Side and tail covers of 3 mm ABS stand off the wall of a robot's bumper tub, and at each fixing point something must fill the space and take a 4.2 x 13 tapping screw, driven through the 3 mm tub wall at the six side points and through the cover at the two tail points. At the screw's axis the two faces are 10.8 mm apart, closing upwards by 1.2°; nothing may show on the side covers' outside, each point should resist a 100 N pull by hand, and the robot is wiped with peroxide. Eight go into each robot, 2,400 a year.

With nothing allowed to show on the side covers, the piece has to be bonded to their backs; at the tail, where the screw comes from outside, it is bonded to the tub. ABS on ABS bonds well, and a plain sleeve turned from rod needs no tool of its own.

A diameter of 18 mm gives 246 mm² of glue, so a 100 N pull loads it with only 0.4 MPa. The length follows from the tightest point. At the sleeve's upper edge the gap has closed to 10.6 mm, and a 0.15 mm glue line leaves 10.5.

The screw reaches 10 mm into it and stops short of the far wall. The 3.3 mm bore is the pilot for its 4.2 mm thread. It runs right through, so either end can be glued.

The model, in CadQuery:

```python
"""Cheek boss."""

import math
import cadquery as cq

WALL = 3
DRAFT = 1.2  # of the base's upright walls
BOND = 0.15  # glue line on the inside of a formed cover
BOSS_D = 18
PILOT = 3.3
BASE_HALF = 205
SPLIT_Z = 150
CHEEK_Y = 218
BOSS_Z = 112


def tan(angle):
    return math.tan(math.radians(angle))


def lean(z):
    """How far the tub's wall stands in at height z."""
    return abs(z - SPLIT_Z) * tan(DRAFT)


CHEEK_BOSS_H = round(CHEEK_Y - WALL - BOND - BASE_HALF + lean(BOSS_Z + BOSS_D / 2), 1)

result = (
    cq.Workplane("XY")
    .circle(BOSS_D / 2)
    .circle(PILOT / 2)
    .extrude(CHEEK_BOSS_H)
)
```
